- Sacrificial block in the end stop of a robot's turning base. In a crash, a steel slide is driven against it along an arc channel.
- Datum: the turning axis and the channel's floor.
- The channel is free from radius 71 mm, where the edge of the reducer's flange stands, to 86.2 mm. Its end wall is a radial plane at 51°.
- The slide, 10 mm thick, covers radius 72 to 86. Its end is a radial plane at 32°. The block fills the space between the two.
- A steel finger passes 11 mm above the floor.
- The motor alone pushes with 3.9 kN and must leave no mark.
- A full crash brings 171 J. The block should absorb it in 11 mm of travel, with no more than 25 kN on the end wall.
- It is replaced after a crash.
- 800 a year, plus spares.

Two forces set the section: no yield at 3.9 kN, and no more than 25 kN in a crash. Soft aluminium 1050-H14 yields at about 105 MPa, so a 10 x 10 mm bar gives way at 10.5 kN. Rubber would spring the arm back, and a harder alloy would load the end wall more.

The planes are 19° apart, which is 25.8 mm at radius 77. The pad is 25 mm long on its centre line and drops in with a little play. A spot of glue keeps it down on the floor, out of the finger's way. Both ends are sawn at 9.5°, so that they lie flat on slide and wall.

Crushed by 40%, or 10 mm, it takes 171 J at a mean of 17 kN. A crash test should confirm the peak.

At 10 mm high it clears the passing finger by 1 mm. A crushed pad swells and may touch it, so it must be changed before the arm runs again.

Drawn square bar needs only the two saw cuts.

CAD program (CadQuery, mm):

```python
"""Stop pad. Its mitred ends lie between the slide and the channel's end.

The origin is the middle of its underside, on the channel's floor and 77 mm from the turning axis; x points away from that axis.
"""

import math
import cadquery as cq

SLIDE_T = 10
SLIDE_END = 32
CHANNEL_END = 51
STOP_PAD_L = 25
STOP_PAD_MITRE = (CHANNEL_END - SLIDE_END) / 2

slant = math.tan(math.radians(STOP_PAD_MITRE))
pad = (
    cq.Workplane("XY")
    .polyline([(x, side * (STOP_PAD_L / 2 + x * slant)) for side in (-1, 1) for x in (side * SLIDE_T / 2, -side * SLIDE_T / 2)])
    .close()
    .extrude(SLIDE_T)
)

result = pad
```
